The tilting saw motor of a stone saw hangs in a welded yoke, and this is the yoke's top, which joins it to the swivel shaft. Taking the swivel axis and the joint's face as datum, the shaft ends in a 140 mm flange with a 79.96 mm spigot, 6 mm long, and six M12 threads on 108 mm, one of them straight before the axis. Cables and hoses come down through the shaft's 50 mm bore. Two side cheeks are welded underneath, their outer faces 165 mm from the axis, together with a front apron; they run from 200 mm before the axis to 110 mm behind it. Two lugs for the tilting cylinder are welded there too. Feed pushes with 3 kN at the blade's edge, up to 690 mm below the face, and can twist the joint with 900 Nm. Water collects on top. We build 60 a year.

The joint must stay square to the swivel axis although cheeks and apron are welded to the same piece. So the plate is plasma-cut from 30 mm S235 and milled on both faces to 25 mm, and its seat is ground to the finished 24 mm and bored only after welding.

It measures 330 by 310 mm, flush with the cheeks' outer faces. The 80 mm bore centres the shaft's spigot and leaves room for the lines from the 50 mm bore.

The shaft's flange covers the screws from above, so they enter from below, in counterbores 12 mm deep that leave 12 mm of plate under the heads. The feed's moment is 3 kN x 0.69 m = 2.1 kNm. Shared over six screws on 108 mm, the outermost sees about 13 kN, well within the preload of an M12. Four 9 mm holes outside the flange drain the top.

The part in FreeCAD (millimetres):

```python
"""Yoke plate. Its origin is on the swivel axis at the underside; the joint's face is z = 24, and the front is toward -y."""

import math
import FreeCAD as App
import Part
from FreeCAD import Vector


def grid(xs, ys, zs):
    """Points at every x, y and z; each is a number or several."""
    xs, ys, zs = (v if isinstance(v, (tuple, list)) else (v,) for v in (xs, ys, zs))
    return [Vector(x, y, z) for x in xs for y in ys for z in zs]


def both(size):
    return -size, size


def polar(radius, angle):
    return radius * math.cos(math.radians(angle)), radius * math.sin(math.radians(angle))


def circle_of(count, pcd, start=45):
    return [polar(pcd / 2, start + 360 * k / count) for k in range(count)]


CLEAR = {3: 3.4, 4: 4.5, 5: 5.5, 6: 6.6, 8: 9, 10: 11, 12: 13.5, 16: 17.5, 24: 26}
SUNK = {8: 15, 10: 18, 12: 20}
MILLED = 24  # plate, faced on both sides
NECK_PCD = 108
YOKE_W = 330
YOKE_YS = (-200, 110)
YOKE_DRAINS = grid(both(120), (-120, 80), 0)


def block(xs, ys, zs):
    return Part.makeBox(xs[1] - xs[0], ys[1] - ys[0], zs[1] - zs[0], Vector(xs[0], ys[0], zs[0]))


def drill(shape, points, d, depth):
    return shape.cut([Part.makeCylinder(d / 2, depth, p) for p in points])


def counterbore(shape, points, m, depth, sunk):
    shape = drill(shape, points, SUNK[m], sunk)
    return drill(shape, points, CLEAR[m], depth)


NECK_HOLES = [Vector(x, y, 0) for x, y in circle_of(6, NECK_PCD, 30)]
PILOT = 80

front, rear = YOKE_YS
part = block(both(YOKE_W / 2), (front, rear), (0, MILLED))
part = drill(part, [Vector(0, 0, 0)], PILOT, MILLED)
part = counterbore(part, NECK_HOLES, 12, MILLED, 12)
part = drill(part, YOKE_DRAINS, CLEAR[8], MILLED)

result = part
Part.show(result)
```
